- Front half of a robot's chest skin; the rear half meets it in the upright plane through the neck axis.
- Datum: neck axis and floor.
- Foot: slips over an oval spigot, 245 mm wide, reaching 114 mm ahead, 843 to 853 mm up.
- Neck: a turning tube, 88 mm across, leaves at the top, about 1,310 mm up.
- Shoulders: fixed housings 44 mm across on a level axis 1,160 mm up, ending 124 mm from the middle; turning flanges, as wide, run from 126 mm to the arms' hubs, which begin 133 mm from the middle.
- Screen bracket: clamped against an inner plate by four M4 screws, 72 x 126 mm apart, centred 1,043 mm up. The outer seat is 150 mm ahead.
- Two cables with 18 mm grommets, 22 mm to each side, 1,010 mm up.
- Two 40 mm speakers, 16 mm behind the skin; their axes cross it 100 mm to each side, 89 mm ahead, 1,172 mm up, turned 55° outward.
- Warm electronics inside need air low down.
- 150 a year.

The skin is nearly half a metre tall and bulges one way only, so it is vacuum formed in ABS with a 3 mm wall, trimmed, drilled in a jig and painted. Splitting it at the neck axis leaves the mould's side open: neck collar and shoulder sleeves become half rounds that release forwards.

The collar leaves 3 mm round the neck tube. The sleeves, 54 mm inside, clear the turning flanges by 5 mm and end 1 mm short of the arms.

For the screen, a flat pad stands out of the belly. The screws clamp it between bracket and inner plate, so the plastic is only squeezed and doesn't carry the screen in bending.

Each speaker gets 19 holes of 3 mm, and 43 more low on the belly let air in. A shallow facet under the neck has its crease rounded to 10 mm, so that the sheet follows it. Nor can a 3 mm sheet follow a sharp corner where pad, collar and sleeves rise from the skin: it needs at least its own thickness as a radius. These roots are rounded to 3 mm outside and 6 mm inside, which keeps the wall even. At the seam the sleeves stand only 2 to 3 mm proud, so their trimmed edge cuts the rounding a little short there. The rear half's designer is asked for the same 3 mm on its collar and sleeves, so that the outlines meet at the seam.

CAD program (build123d, mm):

```python
"""Chest front. It faces -y; the floor is z = 0, and the neck axis stands at y = 45."""

import functools
import math
from bisect import bisect
from itertools import accumulate
from build123d import *

SIDES = (-1, 1)  # the robot's right, then its left
FRONT = -1
DOWN, UP, FORWARD, BACK = (0, 0, -1), (0, 0, 1), (0, -1, 0), (0, 1, 0)
STANDING, HANGING = (Align.CENTER, Align.CENTER, Align.MIN), (Align.CENTER, Align.CENTER, Align.MAX)
CLEAR = {2: 2.4, 2.5: 2.9, 3: 3.4, 4: 4.5, 5: 5.5, 6: 6.6, 8: 9}  # ISO 273 clearance holes


def grid(xs, ys):
    return [(x, y) for x in xs for y in ys]


def corners(dx, dy, x=0, y=0):
    return grid((x - dx / 2, x + dx / 2), (y - dy / 2, y + dy / 2))


def ring(d, angles, x=0, y=0):
    return [(x + d / 2 * math.cos(math.radians(a)), y + d / 2 * math.sin(math.radians(a))) for a in angles]


AXIS_Y = 45  # waist, neck and shoulders; y = 0 is the robot's wheel axle
WALL = 3
SEAM = 0.8
BAND_TOP = 843
WAIST = (126, -73, 155, 2.1)
CHEST_ROWS = [(BAND_TOP + 0.5, *WAIST), (930, 126, -77, 166, 2.1), (1040, 127, -87, 168, (2.2, 2.1)), (1150, 129, -102, 168, (2.3, 2)),
              (1210, 130, -102, 166, (2.4, 2)), (1307, 128, -97, 160, (2.4, 2.2))]
CHEST_DOME = (48, "dome")
COLLAR_TIP, COLLAR_LEAN, COLLAR_R = (0, -102, 1153), 28, 900  # the V-shaped facet under the neck
COLLAR_TOP, NECK_GAP, CREASE_R = 1311, 3, 10
GRILLE_AT, GRILLE_TOE, GRILLE_PITCH, GRILLE_HOLE = (100, -44, 1172), 55, 8, 3
VENT_Z, VENT_ROWS, VENT_PITCH, VENT_STEP, VENT_HOLE = 892, 5, 12, 6, 3  # belly vent; step in degrees
SHOULDER_Z = 1160
SLEEVE_R = 30
SLEEVE_X = 132
ROOT_R = WALL  # outside, where pad, collar and sleeves rise from the skin: the least that a formed sheet follows
NECK_R = 44
THICK = 3
SIDE_DEPTH = 100
FRAME_REAR = AXIS_Y + SIDE_DEPTH / 2
PAD_Y, PAD_Z, PAD = -105, 1043, (128, 176)  # the screen's seat on the chest
PAD_SCREWS, PAD_CABLES, PAD_CABLE_D = corners(72, 126, 0, PAD_Z), grid((-22, 22), (1010,)), 18  # x, z; the holes pass the plugs
SHELL_POST = 55
BACK_Y = FRAME_REAR + THICK + SHELL_POST + WALL
UPRIGHT = Plane((0, 0, 0), x_dir=UP, z_dir=BACK)


def facing(at, side, toe, lean=0):
    """A plane on the skin of that side; its normal is turned toe from the front toward the side, and lean upward."""
    way = Vector(FORWARD).rotate(Axis.X, -lean).rotate(Axis.Z, side * toe)
    return Plane((side * at[0], at[1], at[2]), x_dir=Vector(UP).cross(way), z_dir=way)


GRILLES = [facing(GRILLE_AT, s, GRILLE_TOE) for s in SIDES]
GRILLE_HOLES = [(0, 0), *ring(2 * GRILLE_PITCH, range(0, 360, 60)), *ring(4 * GRILLE_PITCH, range(0, 360, 30))]
VENT_HOLES = [((k - (8 - row % 2) / 2) * VENT_STEP, VENT_Z + row * VENT_PITCH) for row in range(VENT_ROWS) for k in range(9 - row % 2)]  # angle, z


def aim(at, way):
    """The place of a screw or hole that starts at this point and runs along way."""
    return Location(Plane(at, z_dir=-Vector(way)))


def on_y(points, y):
    return [(x, y, z) for x, z in points]


def on_plane(plane, points, height=0):
    return [plane.from_local_coords((x, y, height)) for x, y in points]


def drill(d, spots, depth, way=DOWN):
    with Locations(*[aim(p, way) for p in spots]):
        Cylinder(d / 2, depth, align=HANGING, mode=Mode.SUBTRACT)


def section(x, y0, y1, z0, z1, n, mid, slope, side, spans=12):
    """The outline across X at x: y0 to y1 wide at height mid, z0 to z1 high. n: 2 an ellipse, 3 full, 6 nearly square; (above, below) if they differ. Both halves lean in from mid by slope, the draft."""
    y, half, edges = (y0 + y1) / 2, (y1 - y0) / 2, []
    for high, power in zip((z1 - mid, z0 - mid), n if isinstance(n, tuple) else (n, n)):
        if abs(high) < 1e-6:
            edges.append(Edge.make_line((x, y1, mid), (x, y0, mid)))
            continue
        lean = min(slope * abs(high), 0.6 * half)
        turns = [k * math.pi / 400 for k in range(401)]
        rise = [abs(math.sin(t)) ** (2 / power) if 0 < k < 400 else 0 for k, t in enumerate(turns)]
        fine = [Vector(x, y + (half - lean * r) * math.copysign(abs(math.cos(t)) ** (2 / power), math.cos(t)), mid + high * r) for t, r in zip(turns, rise)]
        run = [0, *accumulate((b - a).length for a, b in zip(fine, fine[1:]))]
        spots = [(bisect(run, s := run[-1] * k / spans) - 1, s) for k in range(1, spans)]
        points = [fine[0], *(fine[i] + (fine[i + 1] - fine[i]) * ((s - run[i]) / (run[i + 1] - run[i])) for i, s in spots), fine[-1]]
        ways = [Vector(0, -lean, way * high).normalized() * (run[-1] / spans) for way in (1, -1)]
        edges.append(Edge.make_spline(points, ways, parameters=list(range(spans + 1)), scale=False))
    return Wire([edges[side < 0], Edge.make_line((x, y0, mid), (x, y1, mid))] if side else edges)


def rounded(s, depth, how):
    """Rows that close the end s over depth: a "dome", a barrel about "y" or "z" (which narrows at its tip, for draft), or "flat" with an edge of that radius."""
    x, y0, y1, z0, z1, n, mid = s
    y, out = (y0 + y1) / 2, []
    for f in (0.12, 0.2, 0.3, 0.4, 0.5, 0.6, 0.7, 0.8, 0.87, 0.93, 0.97, 0.99, 1):
        fy, fz = {"dome": (f, f), "y": (1, f), "z": (f, 1 - (1 - f) ** 4 * 1.3), "flat": (1, 1)}[how]
        edge = abs(depth) * (1 - f) * (how == "flat")
        out.append((x + depth * (1 - math.sqrt(1 - f * f)), y + (y0 - y) * fy + edge, y + (y1 - y) * fy - edge, mid + (z0 - mid) * fz + edge, mid + (z1 - mid) * fz - edge, n, mid))
    return out


def even(rows):
    """Rows at even steps, on curves that pass through the given ones and never overshoot them: a loft through uneven sections bulges."""
    flat = [(*r[:5], *(r[5] if isinstance(r[5], tuple) else (r[5], r[5])), r[6]) for r in rows]
    steps = [math.hypot(b[0] - a[0], max(abs(v - u) for u, v in zip(a[1:5], b[1:5]))) for a, b in zip(flat, flat[1:])]
    rates = [[(v - u) / h for u, v in zip(a, b)] for a, b, h in zip(flat, flat[1:], steps)]
    slopes = [rates[0], *([2 * p * q / (p + q) if p * q > 0 else 0 for p, q in zip(a, b)] for a, b in zip(rates, rates[1:])), rates[-1]]
    out, count = [], min(max(round(sum(steps) / 10), 20), 50)
    for i in range(count):
        s, k = i * sum(steps) / (count - 1), 0
        while k < len(steps) - 1 and s > steps[k]:
            s, k = s - steps[k], k + 1
        t, h = s / steps[k], steps[k]
        r = [(1 + 2 * t) * (1 - t) ** 2 * a + t * (1 - t) ** 2 * h * p + t * t * (3 - 2 * t) * b + t * t * (t - 1) * h * q for a, b, p, q in zip(flat[k], flat[k + 1], slopes[k], slopes[k + 1])]
        out.append((*r[:5], (r[5], r[6]), r[7]))
    return out


def laid(rows, wall, start, end, past):
    rows = [(*r[:5], r[5] if len(r) > 5 else 2.5, r[6] if len(r) > 6 else (r[3] + r[4]) / 2) for r in rows]
    if wall:
        slope = lambda k, i: (rows[min(k + 1, len(rows) - 1)][i] - rows[max(k - 1, 0)][i]) / (rows[min(k + 1, len(rows) - 1)][0] - rows[max(k - 1, 0)][0])
        rows = [(r[0], *(r[i] + wall * math.hypot(1, slope(k, i)) * (1 if i % 2 else -1) for i in range(1, 5)), *r[5:]) for k, r in enumerate(rows)]
    for way, how in ((1, start), (-1, end)):
        first, rest = (rows[0], rows[1:]) if way > 0 else (rows[-1], rows[-2::-1])
        beyond = past * bool(wall) / abs(rest[0][0] - first[0])
        first = (first[0] + way * wall, *first[1:]) if how else (*(a + (a - b) * beyond for a, b in zip(first[:5], rest[0])), *first[5:])
        rows = ((rounded(first, way * max(how[0] - wall, 1), how[1]) if how else [first]) + rest)[::way]
    return even(rows)


def body(rows, wall=0.0, start=None, end=None, side=0, past=1.0, draft=1.5, at=Plane.XY, spans=12):
    """A smooth solid along X through rows (x, y0, y1, z0, z1, n, mid); n and mid may be left off; mid = z0 (a flat bottom) is for solid bodies with square or dome ends only.
    start, end: (depth, "dome", "y", "z" or "flat") closes that end inside the first or last x, round or with an edge radius, and the next row lies further in than depth; None cuts it square and leaves it open.
    With wall: the room inside, which runs past an open end. side: 1 or -1 gives only what lies above or below mid; a room then reaches 1 past it, so that a half shell is the one less the other. at: where X, Y and Z lie."""
    rows = [(*r[:6], r[6] - side * bool(wall)) for r in laid(rows, wall, start, end, past)]
    near = [(rows[max(k - 1, 0)], rows[min(k + 1, len(rows) - 1)]) for k in range(len(rows))]
    steep = [min(math.hypot(1, max(abs(b[1] - a[1]), abs(b[2] - a[2])) / (b[0] - a[0])), 4) for a, b in near]
    return Solid.make_loft([at * section(*r, math.tan(math.radians(draft)) * s, side, spans) for r, s in zip(rows, steep)])


def upright(rows, side=0):
    """Rows of the chest, for the half on that side of the seam."""
    return [(z, -w, w, front, rear, n, AXIS_Y + side * SEAM / 2) for z, w, front, rear, n in rows]


def collar_scoop(wall):
    lean = Vector(UP).rotate(Axis.X, -COLLAR_LEAN)
    inward = lean.cross(Vector(1, 0, 0))
    with BuildPart() as part:
        with Locations((0, AXIS_Y - 8, COLLAR_TIP[2] - 20)):
            Box(300, 200, 200, align=(Align.CENTER, Align.MAX, Align.MIN))
        with Locations(Plane(Vector(COLLAR_TIP) + inward * COLLAR_R, x_dir=inward, z_dir=lean)):
            Cylinder(COLLAR_R - wall, 800, mode=Mode.SUBTRACT)
    return part.part


def screen_pad(wall):
    """Its rounded edge and drafted sides are one smooth loft: near the top that edge dips into the belly, and the root's rounding would have to cross from one face to the other."""
    r, turn = 8 - wall, math.radians(80)  # the edge turns from the seat into sides with 10 degrees of draft
    with BuildPart() as part:
        for run in range(0, 66, 2):
            a = min(run / r, turn)
            straight = run - a * r
            deep = r * (1 - math.cos(a)) + straight * math.sin(a)
            grow = r * (math.sin(a) - math.tan(turn / 2)) + straight * math.cos(a)
            with BuildSketch(Plane.XZ.offset(-PAD_Y - wall - deep)):
                with Locations((0, PAD_Z)):
                    RectangleRounded(PAD[0] - 1.7 * wall + 2 * grow, PAD[1] - 1.7 * wall + 2 * grow, 16 - 0.85 * wall + grow)
        loft()
    return part.part


@functools.cache
def chest_body(side, wall=0, past=1):
    """Half of the chest with its collar round the neck and its sleeves round the shoulders; with wall, the room inside."""
    beyond, seam_y = past * bool(wall), AXIS_Y + side * (SEAM / 2 - bool(wall))
    with BuildPart() as openings:
        with Locations((0, seam_y + side * bool(wall), 1270)):
            Cylinder(NECK_R + NECK_GAP + WALL - wall, COLLAR_TOP - 1270 + beyond, align=STANDING, rotation=(0, 0, -90 * side))
        with Locations((0, seam_y + side * bool(wall), SHOULDER_Z)):
            add(Solid.make_cylinder(SLEEVE_R - wall, 2 * (SLEEVE_X + 10), Plane((-SLEEVE_X - 10, 0, 0), x_dir=(0, -side, 0), z_dir=(1, 0, 0))))  # trimmed once their roots are rounded
        split(bisect_by=Plane((0, seam_y, 0), z_dir=(0, side, 0)))
    with BuildPart() as part:
        add(body(upright(CHEST_ROWS, side), wall, end=CHEST_DOME, side=side, past=past, at=UPRIGHT))
        if side == FRONT:
            add(collar_scoop(wall), mode=Mode.SUBTRACT)
            fillet(part.faces().filter_by(GeomType.CYLINDER)[0].edges(), CREASE_R - wall)
            add(screen_pad(wall))
            fillet(min((wire for face in part.faces() for wire in face.inner_wires()), key=lambda wire: wire.bounding_box().min.Z).edges(), ROOT_R + wall)  # the pad's root
        else:
            split(bisect_by=Plane((0, BACK_Y - wall, 0), z_dir=FORWARD))  # flat land for screws and stop button
        add(openings.part)
        fillet(part.edges().filter_by(lambda e: e.geom_type != GeomType.CIRCLE and 1 < side * ((e @ 0.5).Y - seam_y) < 55), ROOT_R + wall)  # the roots of collar and sleeves
        for s in SIDES:
            split(bisect_by=Plane((s * (SLEEVE_X + beyond), 0, 0), z_dir=(-s, 0, 0)))
    return part.part


def vent_hole(angle, z):
    """Its start outside the belly, and its way in."""
    way = Vector(BACK).rotate(Axis.Z, angle)
    return Vector(0, AXIS_Y, z) - way * 130, way


with BuildPart() as part:
    add(chest_body(FRONT))
    add(chest_body(FRONT, WALL), mode=Mode.SUBTRACT)
    drill(CLEAR[4], on_y(PAD_SCREWS, PAD_Y), WALL, BACK)
    drill(PAD_CABLE_D, on_y(PAD_CABLES, PAD_Y), WALL, BACK)
    for plane in GRILLES:
        drill(GRILLE_HOLE, on_plane(plane, GRILLE_HOLES, 8), 20, -plane.z_dir)
    with Locations(*[aim(*vent_hole(*hole)) for hole in VENT_HOLES]):
        Cylinder(VENT_HOLE / 2, 20, align=HANGING, mode=Mode.SUBTRACT)

result = part.part
```
